- Needed: 4,000 a year, one in each laboratory balance.
- Purpose: an earthed screen under the weighing pan, which keeps static on the plastic housing from pulling at the pan. It also takes spills and wiping with water or 70% ethanol.
- Datum: pan axis, flat top of the housing's collar (radius 91.3 mm).
- Earth: two brass pillars tapped M3 stand under the collar at x = ±76 mm, below 4 mm holes through it.
- Centre: a plastic chimney, 23.2 mm across at its foot, rises through the plate.
- Above: the moving pan support's skirt, radius 88.8 mm, has its lower edge 3.0 mm over the collar. With an off-centre load it comes down by up to 1.8 mm and must still be free.

The skirt leaves 3.0 - 1.8 = 1.2 mm at its lowest, so the plate has to be thin and flat. I take 0.8 mm sheet, which keeps 0.4 mm of air in the worst case. Stainless 304 conducts and stands up to water and ethanol without a coating, which would insulate it.

It is a laser-cut disc of 90 mm radius. That reaches past the skirt all round and stays 1.3 mm inside the collar's edge. The 26 mm opening clears the chimney by 1.4 mm. Two 3.4 mm holes take M3 screws into the pillars, so the same screws hold the plate and earth it.

A wiping hand meets the rim and the opening, so both upper edges get a 0.3 mm chamfer from a cutter. The disc is then polished and passivated.

CAD program (FreeCAD, mm):

```python
"""Screen plate."""

import FreeCAD as App
import Part
from FreeCAD import Vector

PLATE_R, PLATE_T, PLATE_EDGE, PLATE_HOLE, PLATE_SCREWS = 90, 0.8, 0.3, 26, [(-76, 0), (76, 0)]  # screen plate under the pan
M3_CLEAR = 3.4

plate = Part.makeCylinder(PLATE_R, PLATE_T)
plate = plate.cut(Part.makeCylinder(PLATE_HOLE / 2, PLATE_T))
for x, y in PLATE_SCREWS:
    plate = plate.cut(Part.makeCylinder(M3_CLEAR / 2, PLATE_T, Vector(x, y, 0)))

top_edges = [e for e in plate.Edges if e.CenterOfMass.z > PLATE_T - 0.01]
rims = [e for e in top_edges if e.Curve.Radius > M3_CLEAR]
plate = plate.makeChamfer(PLATE_EDGE, rims)  # the rim and the opening, which a wiping hand meets

result = plate
Part.show(result)
```
